- Holds eight 0.2 ml tubes for a fluorescence reading. Datum: middle of the row, z = 0 at the block's top, y to the back.
- Tubes: pitch 9 mm, 17° cone, 6 mm at the shoulder (z = -3.0), tip at z = -14, rims at z = 7.
- Light comes from behind at z = -11.7; the detectors look up from below.
- Each side has a filter, 70 x 7 x 1 mm, between two foams squeezed to 0.7 mm, then a lens holder's tongue, 71.6 x 7.2 mm and 3.1 deep. M2 screws at x = 0 and ±27, 7.5 mm below the beam and 7.5 mm in front of the row.
- Deck: window 76.4 x 20.4 mm, underside at z = -3.8, with foam squeezed to 1.4 mm beneath it.
- A soft lip, mouth 74 x 18 mm, closes round the top.
- Case: 4.8 mm bosses end at y = -8.5, x = ±42.3, z = -14; facing posts end at y = -7. A 2.2 mm screw runs from each post into its boss.
- 50 N down on the tubes; ethanol wipes. 1,500 a year.

Wells, ports and filter slots must line up, so I cut them all in one piece of 6061 bar. Black anodising stops stray light and stands the wipes. Moulded, a body 20 mm thick would sink.

Each well follows the tube's 17° cone and opens to 6.4 mm at the top. Below, it ends in a 3.2 mm port, so the tube sits on its cone and the tip hangs free. A 2.5 mm port lets the beam in from behind.

The slots are 72 x 7.4 mm and 5.5 deep, which is the stack exactly: 0.7 + 1 + 0.7 + 3.1. A third slot in front only saves weight.

The top edge has a 1.5 mm chamfer for the lip to close on. Lower down, a flange 26 mm wide carries the deck's foam. Ears 3 mm thick reach out to the bosses, which enter bores 1.5 mm deep; the remaining 1.5 mm is clamped. With the 50 N on an end tube, one ear carries 44 N, or 6 MPa on its boss.

The part in FreeCAD (millimetres):

```python
"""Tube block. Its origin is the middle of its top."""

import FreeCAD as App
import Part
from FreeCAD import Vector
from math import radians, tan

Y = Vector(0, 1, 0)
MINUS_Y = Vector(0, -1, 0)
Z = Vector(0, 0, 1)
WALL = 2.3
DECK = 86
SCREW_X = 42.3
SCREW_HIGH = 73.5
TOWER_END = -7
SCREW_HOLE = 2.6
TUBES, PITCH, CONE = 8, 9, 17
TUBE_D = 6
TUBE_L = 21
TUBE_CONE_L = 11
TUBE_TOP = 94.5
TAPER = tan(radians(CONE / 2))
SHOULDER = TUBE_TOP - TUBE_L + TUBE_CONE_L
WELL_MOUTH, WELL_LEAD = 6.4, 0.5  # the standard hole for a 0.2 ml tube
BLOCK_L = 76
BLOCK_W = 20
BLOCK_R = 3
BLOCK_TOP = 87.5
BLOCK_CHAMFER = 1.5
BLOCK_BOTTOM, BEAM, SIDE_PORT, BOTTOM_PORT = 65.5, 75.8, 2.5, 3.2
EAR_L, EAR_R, EAR_PILOT, EAR_PILOT_L = 92, 4.5, 5.1, 1.5  # the front shell's upper bosses enter the ears
SQUEEZED = 0.7  # what is left of a foam gasket's thickness
DECK_GASKET_T = 2
FLANGE_W, FLANGE_Z, FLANGE_TOP = 26, 80.7, DECK - WALL - SQUEEZED * DECK_GASKET_T
SLOT_L, SLOT_W, SLOT_R, SLOT_DEPTH = 72, 7.4, 1.5, 5.5
M2 = 2
M2_CORE = 1.6
M2_THREAD = 4.5
M2_DRILLED = 5.2
FIX_OFF, FIX_X = 7.5, (-27, 0, 27)


def cone_z(d):
    """Where a well's cone has this diameter, from the block's top."""
    return SHOULDER - BLOCK_TOP + (d - TUBE_D) / 2 / TAPER


def rounded_box(length, width, height, corner, axis, radius):
    """A box with its four edges along the axis rounded."""
    box = Part.makeBox(length, width, height, corner)
    edges = [e for e in box.Edges if abs(e.tangentAt(e.FirstParameter).dot(axis)) > 0.9]
    return box.makeFillet(radius, edges)


bottom, flange, beam = BLOCK_BOTTOM - BLOCK_TOP, FLANGE_Z - BLOCK_TOP, BEAM - BLOCK_TOP
well_x = [(i - (TUBES - 1) / 2) * PITCH for i in range(TUBES)]

profile = [(0, 0), (0, bottom), (BOTTOM_PORT / 2, bottom), (BOTTOM_PORT / 2, cone_z(BOTTOM_PORT)), (WELL_MOUTH / 2, cone_z(WELL_MOUTH)),
           (WELL_MOUTH / 2, -WELL_LEAD), (WELL_MOUTH / 2 + WELL_LEAD, 0), (0, 0)]
well = Part.Face(Part.makePolygon([Vector(x, 0, z) for x, z in profile])).revolve(Vector(0, 0, 0), Z, 360)

block = rounded_box(BLOCK_L, BLOCK_W, BLOCK_TOP - FLANGE_TOP, Vector(-BLOCK_L / 2, -BLOCK_W / 2, FLANGE_TOP - BLOCK_TOP), Z, BLOCK_R)
block = block.makeChamfer(BLOCK_CHAMFER, [e for e in block.Edges if e.CenterOfMass.z > -0.01])
block = block.multiFuse([
    Part.makeBox(EAR_L, FLANGE_W, FLANGE_TOP - FLANGE_Z, Vector(-EAR_L / 2, -FLANGE_W / 2, flange)),
    Part.makeBox(EAR_L, BLOCK_W, FLANGE_Z - BLOCK_BOTTOM, Vector(-EAR_L / 2, -BLOCK_W / 2, bottom)),
]).removeSplitter()

for side in (-1, 1):
    x = side * (BLOCK_L + BLOCK_W) / 2
    block = block.cut(rounded_box(BLOCK_W, BLOCK_W, 2 * BLOCK_W, Vector(x - BLOCK_W / 2, TOWER_END, flange - 2 * BLOCK_W), Y, EAR_R))
    screw = Vector(side * SCREW_X, -BLOCK_W / 2, SCREW_HIGH - BLOCK_TOP)
    block = block.cut(Part.makeCylinder(SCREW_HOLE / 2, BLOCK_W, screw, Y))
    block = block.cut(Part.makeCylinder(EAR_PILOT / 2, EAR_PILOT_L, screw, Y))

for x in well_x:
    block = block.cut(well.translated(Vector(x, 0, 0)))
    block = block.cut(Part.makeCylinder(SIDE_PORT / 2, BLOCK_W / 2, Vector(x, 0, beam), Y))

# the front slot only lightens it
for y in (BLOCK_W / 2 - SLOT_DEPTH, -BLOCK_W / 2):
    block = block.cut(rounded_box(SLOT_L, SLOT_DEPTH, SLOT_W, Vector(-SLOT_L / 2, y, beam - SLOT_W / 2), Y, SLOT_R))
block = block.cut(rounded_box(SLOT_L, SLOT_W, SLOT_DEPTH, Vector(-SLOT_L / 2, -SLOT_W / 2, bottom), Z, SLOT_R))

for x in FIX_X:
    for start, inward in ((Vector(x, BLOCK_W / 2, beam - FIX_OFF), MINUS_Y), (Vector(x, -FIX_OFF, bottom), Z)):
        block = block.cut(Part.makeCylinder(M2 / 2, M2_THREAD, start, inward))
        block = block.cut(Part.makeCylinder(M2_CORE / 2, M2_DRILLED, start, inward))

result = block.removeSplitter()
Part.show(result)
```
